A robot's upper body stands on a deck above its chassis, and four identical supports hold the two apart.

- Chassis top and deck underside: 262 mm apart, parallel.
- An M5 screw comes through the chassis and reaches 13 mm into the support. Another comes down through the deck and reaches 10 mm in.
- 90 mm above the chassis each support passes a 13 mm hole in a shelf, which is lifted off over it.
- Load on one support: up to 150 N downward, and 7 N sideways at the deck when somebody strikes the robot's stop button.
- Dry indoor air.
- 4,000 a year.

A round bar with a thread in each end needs no flange and passes the shelf. I take 12 mm, which leaves 0.5 mm all round in the 13 mm hole and 3.5 mm of wall around the M5 thread.

Strength doesn't decide the diameter. With both ends clamped, 7 N x 262 mm / 2 is 0.9 N m, and on a 12 mm section with the thread taken out that is under 6 MPa.

What matters is that four lengths agree and the ends are square, because they set the deck level. So the piece is turned: faced to 262 mm, chamfered 0.5 mm and tapped at both ends. Free-cutting steel suits drilling and tapping at this number, and zinc keeps it from rusting. Both threads are 16 mm deep, more than either screw needs, so the pillar fits either way up.

CAD program (CadQuery, mm):

```python
"""Pillar."""

import cadquery as cq

SLOT_BOTTOM = 313
CASTOR_H = 46
PLATE = 3
SHEET = 2
CHASSIS_TOP = CASTOR_H + PLATE
CHAMFER = 0.5
PILLAR_OUT, PILLAR_THREAD = (12, SLOT_BOTTOM - SHEET - CHASSIS_TOP), 16


def spun(*points):
    """A solid of revolution about z from (diameter, z) points."""
    return (
        cq.Workplane("XZ")
        .polyline([(d / 2, z) for d, z in points])
        .close()
        .revolve(360, (0, 0, 0), (0, 1, 0))
    )


TAP_DRILL = {3: 2.5, 4: 3.3, 5: 4.2}  # ISO metric coarse
TAP_SPARE = 3  # drilled past the thread


def blind_thread(d, depth):
    core, deep = TAP_DRILL[d], depth + TAP_SPARE
    return spun((0, 0), (d, 0), (d, depth), (core, depth), (core, deep), (0, deep + 0.3 * core))


diameter, height = PILLAR_OUT
thread = blind_thread(5, PILLAR_THREAD)

pillar = (
    cq.Workplane("XY")
    .circle(diameter / 2)
    .extrude(height)
    .edges("%CIRCLE")
    .chamfer(CHAMFER)
    .cut(thread)
    .cut(thread.mirror("XY").translate((0, 0, height)))
)

result = pillar
```
